Two of these grip the work in a jeweller's hand vise. Datum: the tip of the gripping face; "back" is away from the work, "up" toward the handle.

- Work: polished steel, not to be marked. Flats to 12 mm wide, 3 mm pins crosswise, wire from 0.5 mm lengthwise.
- The faces are parallel at a 2 mm gap. Shut, the tips touch with each face leaning 2 degrees.
- Carrier: a steel lever nose 4.5 mm thick. Its front edge slopes from 3.2 back, 0.5 up, to 6.0 back, 18.5 up. Its rear edge is 13 back at 8.5 up and slopes to 8.3 back at 0.5 up.
- The nose has two 2 mm holes: 8 back, 7.2 up, and 10.5 back, 13.2 up. Soft pins fill them and must end flush.
- Load: 500 N at the tip, which puts 1.1 kN on the lower pin.
- A file needs access close to the tips.
- 2,000 a year.

The jaw must be softer than polished steel, yet carry 1.1 kN on a 2 mm pin. Free-cutting brass does both: the pin bears on two cheeks with about 66 MPa. It is milled from bar, and being symmetric about its mid-plane, one part fits either side.

At 14 mm wide it supports a 12 mm flat with room for chamfers. The gripping face is 11 mm high, with a sloped relief above and a bevel behind the tip for the file.

A 90 degree cross notch, 1.2 mm deep and 5 mm up, seats a 3 mm pin when the faces are almost parallel. A lengthwise groove 0.25 mm deep holds wire from 0.4 mm.

The slot is 4.53 mm wide, a push fit on the nose, and open at the back so a disc cutter can make it. Its straight floor stays clear of the nose, and the pins set the position. Both pin holes are countersunk to 3 mm on each side, so the riveted ends finish flush. The upper hole leaves only 1.5 mm of brass to the back edge, which I accept as the less loaded one.

The model, in OpenSCAD:

```openscad
// Jaw.

$fn = 96;

JAW_L = 13;
JAW_W = 14;
JAW_H = 18.5;
JAW_EDGE = 0.3;
JAW_CORNER_R = 0.5;
FACE_H = 11;
RELIEF_L = 5;
TIP_L = 8;
BEVEL_H = 8.5;
NOTCH_Z = 5;
NOTCH_DEPTH = 1.2;
PIN_HEAD_D = 3;
PINS = [[10.5, 13.2], [8, 7.2]];  // soft pins, riveted flush into 90 degree countersinks on both sides
PIN_D = 2;
GROOVE_DEPTH = 0.25;  // lengthwise V for wire from 0.4 mm
FLOOR_TIP_X = 2.8;
FLOOR_TOP_X = 5.6;
PUSH_PLAY = 0.03;  // the slot is a push fit on the lever
LEVER_T = 4.5;
JAW_SLOT_W = LEVER_T + PUSH_PLAY;

eps = 0.01;

// Extrudes an XZ profile to width w, centred on y = 0
module across(w) {
    rotate([90, 0, 0])
        linear_extrude(height = w, center = true)
            children();
}

module profile() {
    hull() {
        polygon([[0, 0], [TIP_L, 0], [JAW_L, BEVEL_H], [RELIEF_L, JAW_H], [0, FACE_H]]);
        translate([JAW_L - JAW_CORNER_R, JAW_H - JAW_CORNER_R])
            circle(r = JAW_CORNER_R);
    }
}

module jaw() {
    hull() {
        across(JAW_W - 2 * JAW_EDGE) profile();
        across(JAW_W) offset(delta = -JAW_EDGE) profile();
    }
}

module slot() {
    across(JAW_SLOT_W)
        polygon([
            [FLOOR_TIP_X, 0],
            [FLOOR_TIP_X, -eps],
            [JAW_L + eps, -eps],
            [JAW_L + eps, JAW_H + eps],
            [FLOOR_TOP_X, JAW_H + eps],
            [FLOOR_TOP_X, JAW_H]
        ]);
}

module pin_hole() {
    rotate([90, 0, 0]) {
        cylinder(d = PIN_D, h = JAW_W + 2 * eps, center = true);
        for (side = [0, 1])
            mirror([0, 0, side])
                translate([0, 0, JAW_W / 2 - PIN_HEAD_D / 2])
                    cylinder(r1 = 0, r2 = PIN_HEAD_D / 2 + eps, h = PIN_HEAD_D / 2 + eps);
    }
}

module notch() {
    across(JAW_W + 2 * eps)
        translate([0, NOTCH_Z])
            circle(r = NOTCH_DEPTH, $fn = 4);
}

module groove() {
    translate([0, 0, -eps])
        cylinder(r = GROOVE_DEPTH, h = JAW_H + 2 * eps, $fn = 4);
}

difference() {
    jaw();
    slot();
    for (p = PINS)
        translate([p[0], 0, p[1]])
            pin_hole();
    notch();
    groove();
}
```
